This piece is the backbone of an indoor robot car, 3,000 a year. From a datum midway between the axles and 48 mm above the floor (x forward, y left, z up), four gear motors have their outer faces at y = ±60.5 and 5.4 mm shafts at x = ±55, z = −15.5; toward mid-length follow a 4 mm peg at 11, two M3 bolts at 20.5 (8.75 above and below the shaft) and a small lug at 31. A servo body of 22.8 × 12.2, centred at x = 64.7 with M2 screws 27.8 apart, comes up through the top from below. Above sit deck posts (M3) at x = −87.5 and −32.5, y = ±53, a driver on a 37 mm M3 square about x = −57.5, and a controller with M3 holes at (30.5, −12.5), (−17.8, −11.3), (25.4, 39.5), (−2.6, 39.5). Motor leads must come up; nothing may hang below z = −33. At worst each rear wheel (y = ±79) lifts with 18 N while posts press down 15 N a side.

Motors on two upright faces and boards on a level one suggest a single sheet bent to an upside-down U. I use 2 mm acrylic, laser-cut flat with every hole in it, then bent hot in a jig to an inner radius of 2 mm. The flanges stand 121 mm apart inside, so the motors bolt straight against them.

Each motor gets an 8 mm hole for its shaft, 4.5 mm holes for peg and lug, and 3.2 mm bolt holes. The flanges end at z = −28, above the limit, with 2.15 mm of sheet below the lower bolt holes. That edge is easily cracked.

The servo window is 23.3 × 12.7. Only 1.15 mm of sheet is left between it and each 2.2 mm screw hole. That is the spot most easily cracked, so the servo's screws must be tightened gently. Lead windows of 16.5 × 12 sit at x = −55, y = ±28. Together with the slots beside them they leave 39.5 mm of the rear half at y = 32.5. The stress there is (18 × 46.5 − 15 × 20.5)/26.3 = 20 MPa, about a third of acrylic's strength.

The model, in build123d:

```python
"""Frame. The origin lies in the middle of the top plate's underside."""

from build123d import *

AXLE_X, AXLE_Z = 55, 32.5
PAN_X = 70
SHEET, BEND_R = 2, 2
M3_HOLE, M2_HOLE = 3.2, 2.2
SLOT_W, CORNER_R = 3, 1.5
NOTCH_MOUTH, NOTCH_FLOOR, NOTCH_DEPTH = 55, 43, 4  # in the front edge of frame and deck
FRAME_L, FRAME_W, FRAME_H, FRAME_TOP = 190, 125, 30, 50
FLANGE_CHAMFER = (13, 9)
FLANGE_RELIEF = (38, 24, 2)  # mouth, floor, depth
SHAFT_CLEARANCE, PIP_CLEARANCE = 8, 4.5
POST_XS = (-87.5, -32.5)
POST_Y = 53
BOARD_HOLE_PAIRS = [(-68.5, 18), (-46, 10), (-11, 25), (20.5, 7.5)]
BOARD_HOLES = [(-61.5, 12.5), (-23, -11.5), (-6, 5.5), (8, 5.5), (-6, -40), (8, -40)]
UNO_PATTERN = [(13.97, 2.54), (15.24, 50.8), (66.04, 7.62), (66.04, 35.56)]  # standard Arduino Uno R3: along and across the board, from its corner
UNO_X, UNO_Y = 33, -26.5  # that corner; the board lies across the car
DRIVER_X, DRIVER_PITCH = -57.5, 37  # standard L298N motor driver module
DRIVER_SLOTS = [(DRIVER_X + s * DRIVER_PITCH / 2, DRIVER_PITCH / 2, 4, 90) for s in (-1, 1)]  # x, y, length, angle; one on each side
FRAME_SLOTS = [(-77.5, 32.5, 19.5, 0), (-33, 32.5, 19.5, 0), (64.5, 21, 14, 0), (64.5, 40.5, 14, 0), (86, 30, 21.5, 90), (86, 9, 5.5, 90)]
LEAD_WINDOW = (-55, 28, 16.5, 12)  # x, y, length, width; one on each side
FRONT_WINDOW = (40, 12, 23)  # x, length, width
BOLT_X, BOLT_PITCH = -20.5, 17.5  # standard TT mounting holes
LUG_X = -31
PIP_X = -11
SERVO_L = 22.8
SERVO_W = 12.2
SERVO_NOSE = 6.1
SERVO_HOLES = 27.8
SERVO_MID = SERVO_NOSE - SERVO_L / 2
SERVO_BOLTS = [PAN_X + SERVO_MID + s * SERVO_HOLES / 2 for s in (-1, 1)]


def both_sides(points):
    return [(x, s * y) for x, y in points for s in (-1, 1)]


def slot_pairs(slots, width):
    with BuildSketch() as cuts:
        for x, y, length, angle in slots:
            with Locations((x, y), (x, -y)):
                RectangleRounded(length, width, 1, rotation=angle)
    return cuts.sketch


half, low = FRAME_L / 2, SHEET - FRAME_H
axle = AXLE_Z - FRAME_TOP + SHEET
with BuildPart() as frame:
    with BuildSketch(Plane.YZ):
        with Locations((0, low)):
            RectangleRounded(FRAME_W, 2 * FRAME_H, BEND_R + SHEET)
            RectangleRounded(FRAME_W - 2 * SHEET, 2 * (FRAME_H - SHEET), BEND_R, mode=Mode.SUBTRACT)
    extrude(amount=half, both=True)
    with BuildSketch(Plane.XZ) as side:
        mouth, floor, depth = FLANGE_RELIEF
        front = [(floor / 2, low + depth), (mouth / 2, low), (half - FLANGE_CHAMFER[0], low), (half, low + FLANGE_CHAMFER[1]), (half, 2 * SHEET)]
        Polygon(*front, *[(-x, z) for x, z in front[::-1]], align=None)
        fillet(side.vertices().filter_by(lambda v: v.Y < 0), 2 * CORNER_R)
        for end in (-1, 1):  # seat of a TT gear motor
            with Locations((end * AXLE_X, axle)):
                Circle(SHAFT_CLEARANCE / 2, mode=Mode.SUBTRACT)
                with Locations((end * PIP_X, 0), (end * LUG_X, 0)):
                    Circle(PIP_CLEARANCE / 2, mode=Mode.SUBTRACT)
                with Locations(*both_sides([(end * BOLT_X, BOLT_PITCH / 2)])):
                    Circle(M3_HOLE / 2, mode=Mode.SUBTRACT)
    extrude(amount=FRAME_W, both=True, mode=Mode.INTERSECT)
    with BuildSketch():
        with Locations(*both_sides(BOARD_HOLE_PAIRS + [(x, POST_Y) for x in POST_XS]), *BOARD_HOLES):
            Circle(M3_HOLE / 2)
        with Locations(*[(UNO_X - across, UNO_Y + along) for along, across in UNO_PATTERN]):
            Circle(M3_HOLE / 2)
        add(slot_pairs(DRIVER_SLOTS, M3_HOLE))
        add(slot_pairs(FRAME_SLOTS, SLOT_W))
        with Locations(*both_sides([LEAD_WINDOW[:2]])):
            RectangleRounded(*LEAD_WINDOW[2:], CORNER_R)
        with Locations((FRONT_WINDOW[0], 0)):
            RectangleRounded(*FRONT_WINDOW[1:], CORNER_R)
        with Locations((PAN_X + SERVO_MID, 0)):  # seat of a 9 g servo
            RectangleRounded(SERVO_L + 0.5, SERVO_W + 0.5, 0.5)
        with Locations(*[(x, 0) for x in SERVO_BOLTS]):
            Circle(M2_HOLE / 2)
        Polygon((half - NOTCH_DEPTH, -NOTCH_FLOOR / 2), (half, -NOTCH_MOUTH / 2), (half, NOTCH_MOUTH / 2), (half - NOTCH_DEPTH, NOTCH_FLOOR / 2), align=None)
    extrude(amount=SHEET, mode=Mode.SUBTRACT)

result = frame.part
```
